Design the rear body of a watertight connector, held in the hand. Datum: its front joint, z = 0; rearward is negative.
- Front shell: 78 mm round, with the corners of a 70 mm square; spigot 64.6 diameter, 2.5 long, with a 2 mm O-ring; four bosses 7.8 diameter, 7 long, on a 55.5 square, for 3.9x32 pan screws from behind, heads at z = -28.
- Inside: terminals, 59.8 diameter, to z = -27; a cord clamp within 54 diameter, z = -67 to -81, one half of which pulls back with 275 N.
- Grommet: 41.2 diameter, rear face at z = -141, with a 30 degree cone that seats from 41.2 at z = -139 to 36.
- Nut: thread 48x2, stops at z = -138.5; its inner wall, at z = -149.2, squeezes a 2 mm O-ring. A radial 2.9 locking screw at z = -143.5 reaches in to radius 22.6.

The nut pulls with 670 N for a minute. Outdoors, dropped often; 10,000 a year.

The pull is mild for the section: 670 N on about 290 mm² under the tail's thread is 2.3 MPa. Drops matter more, so I choose a tough flame-retardant nylon with an even wall of about 3 mm, injection moulded over a long core.

A flange 28 mm deep, 80 mm round with the corners of a 70 mm square, carries the screws. It is cored between an inner and an outer wall, to avoid thick corners. Its sockets clear the shell's bosses by 0.2 mm, and scallops in the cone make room for the screw heads.

Eight ribs run forward from the throat to z = -81 and stop the clamp. The half that pulls covers four of them, about 10 mm² each, so 275 N presses with 7 MPa.

The tail ends at z = -147.7, which leaves the nut's O-ring 1.5 mm, a 25% squeeze, once the nut meets the shoulder. Twelve notches across the thread take the locking screw, one every 30 degrees.

The model, in FreeCAD:

```python
"""Handle."""

import FreeCAD as App
import Part
from FreeCAD import Vector
from math import radians, tan

DRAFT = 0.5
SLOPE = tan(radians(DRAFT))
WALL = 3
SQUARE = 70
SCREW_PITCH = 55.5
EAR_R = (SQUARE - SCREW_PITCH) / 2
DOWEL_R = 3.9
CLEAR_R = 2.2
GROOVE_H = 1.5
CLAMP_Z = -74
CLAMP_W = 14
LEDGES, LEDGE_R, LEDGE_W = 8, 19, 2.6
FLANGE_R, FLANGE_L, CONE_R, TAIL_R = 40, 28, 35.3, 25
HANDLE_BORE_R = CONE_R - WALL + FLANGE_L * SLOPE
THREAD_D = 48
NUT_WALL = 3.8
NUT_SEAT = 14.5
GLAND_R, THROAT_R, CONE_SEAT_Z, SEAT_ANGLE = 20.6, 18, -139, 30
THROAT_Z = CONE_SEAT_Z + (GLAND_R - THROAT_R) / tan(radians(SEAT_ANGLE))
LOCK_NOTCHES, LOCK_R, LOCK_FLANK, LOCK_END_Z = 12, 22.5, 47, -135
NUT_Z = -153
NUT_TURN = 15
TAIL_Z, SHOULDER_Z = NUT_Z + NUT_WALL + GROOVE_H, NUT_Z + NUT_SEAT  # the nut seats on the shoulder, which sets its seal's squeeze
SET_D = 2.9
SET_AT = 9.5

Z_AXIS = Vector(0, 0, 1)


def around(shape, count, start=0):
    """Copies of a shape, evenly turned about Z."""
    return [shape.rotated(Vector(0, 0, 0), Z_AXIS, start + i * 360 / count) for i in range(count)]


def at_screws(shape):
    """Copies of a shape at the four screws."""
    return around(shape.translated(Vector(SCREW_PITCH / 2, SCREW_PITCH / 2, 0)), 4)


def revolved(*outline, start=0):
    """An outline of (r, z) turned about Z, with its seam at the start angle."""
    points = [Vector(r, 0, z) for r, z in outline]
    face = Part.Face(Part.makePolygon(points + points[:1]))
    return face.revolve(Vector(0, 0, 0), Z_AXIS, 360).rotated(Vector(0, 0, 0), Z_AXIS, start)


def post(r, root, tip, draft=DRAFT):
    """A round post, or the core of a hole, that narrows from its root; its seam faces a corner of the flange."""
    return revolved((0, root), (r, root), (r - abs(tip - root) * tan(radians(draft)), tip), (0, tip), start=45)


def rectangle(width, height, z, corner=0):
    """The outline of a rectangle about Z; its corners may be rounded."""
    x, y = width / 2 - corner, height / 2 - corner
    centres = [Vector(x, y, z), Vector(-x, y, z), Vector(-x, -y, z), Vector(x, -y, z)]
    if not corner:
        return Part.makePolygon(centres + centres[:1])
    arcs = [Part.makeCircle(corner, c, Z_AXIS, 90 * i, 90 * i + 90) for i, c in enumerate(centres)]
    edges = []
    for i, arc in enumerate(arcs):
        edges += [Part.makeLine(arcs[i - 1].Vertexes[-1].Point, arc.Vertexes[0].Point), arc]
    return Part.Wire(edges)


def bar(width, height, root, tip, corner=0):
    """A rectangular post that narrows from its root."""
    inset = abs(tip - root) * SLOPE
    return Part.makeLoft([
        rectangle(width, height, root, corner),
        rectangle(width - 2 * inset, height - 2 * inset, tip, corner - inset if corner else 0),
    ], True, True)


def lock_notches():
    """Notches across the thread for the set screw's point; they run out just ahead of the nut."""
    deep_to = NUT_Z + SET_AT + SET_D / 2
    narrow = 0.3
    wide = narrow + WALL * tan(radians(LOCK_FLANK))
    points = [Vector(LOCK_R, -narrow, TAIL_Z), Vector(LOCK_R + WALL, -wide, TAIL_Z),
              Vector(LOCK_R + WALL, wide, TAIL_Z), Vector(LOCK_R, narrow, TAIL_Z)]
    notch = Part.Face(Part.makePolygon(points + points[:1])).extrude(Vector(0, 0, LOCK_END_Z - TAIL_Z))
    run_out = revolved((0, deep_to), (LOCK_R, deep_to), (LOCK_R + WALL, LOCK_END_Z), (0, LOCK_END_Z))
    return [n.cut(run_out) for n in around(notch, LOCK_NOTCHES, NUT_TURN)]


ledge = THROAT_Z + 0.8
handle = post(FLANGE_R, 0, -FLANGE_L).fuse([
    bar(SQUARE, SQUARE, 0, -FLANGE_L, EAR_R),
    revolved((0, -FLANGE_L), (CONE_R, -FLANGE_L), (TAIL_R, SHOULDER_Z), (0, SHOULDER_Z), start=45),
    Part.makeCylinder(THREAD_D / 2, SHOULDER_Z - TAIL_Z, Vector(0, 0, TAIL_Z)),
]).removeSplitter()
handle = handle.makeFillet(1.2, [e for e in handle.Edges if abs(e.CenterOfMass.z + FLANGE_L) < 0.01])

# The flange is cored between its two walls
core = post(FLANGE_R - 2, 0, WALL - FLANGE_L).fuse(bar(SQUARE - 4, SQUARE - 4, 0, WALL - FLANGE_L, EAR_R - 2))
core = core.cut([post(HANDLE_BORE_R + 2.3, -FLANGE_L, 0)] + at_screws(bar(12, 12, -FLANGE_L, 0, 2)))
handle = handle.cut(core)

bore = revolved((0, 0), (HANDLE_BORE_R, 0), (CONE_R - WALL, -FLANGE_L), (TAIL_R - 2.4, ledge), (THROAT_R, ledge),
                (THROAT_R, THROAT_Z), (GLAND_R, CONE_SEAT_Z), (GLAND_R + 0.1, TAIL_Z), (0, TAIL_Z))
rib = bar(10, LEDGE_W, ledge, CLAMP_Z - CLAMP_W / 2).translated(Vector(LEDGE_R + 5, 0, 0))
bore = bore.cut(around(rib, LEDGES))  # ribs take the cord's pull from the clamp
handle = handle.cut(bore)

handle = handle.cut(lock_notches())

handle = handle.cut(at_screws(post(DOWEL_R + 0.2, 0, 4 - FLANGE_L, draft=2)))
handle = handle.cut(at_screws(post(CLEAR_R, 4 - FLANGE_L, -FLANGE_L)))
handle = handle.cut(at_screws(post(5, -FLANGE_L - 20, -FLANGE_L, draft=1)))  # scallop for the screw's head

result = handle.removeSplitter()
Part.show(result)
```
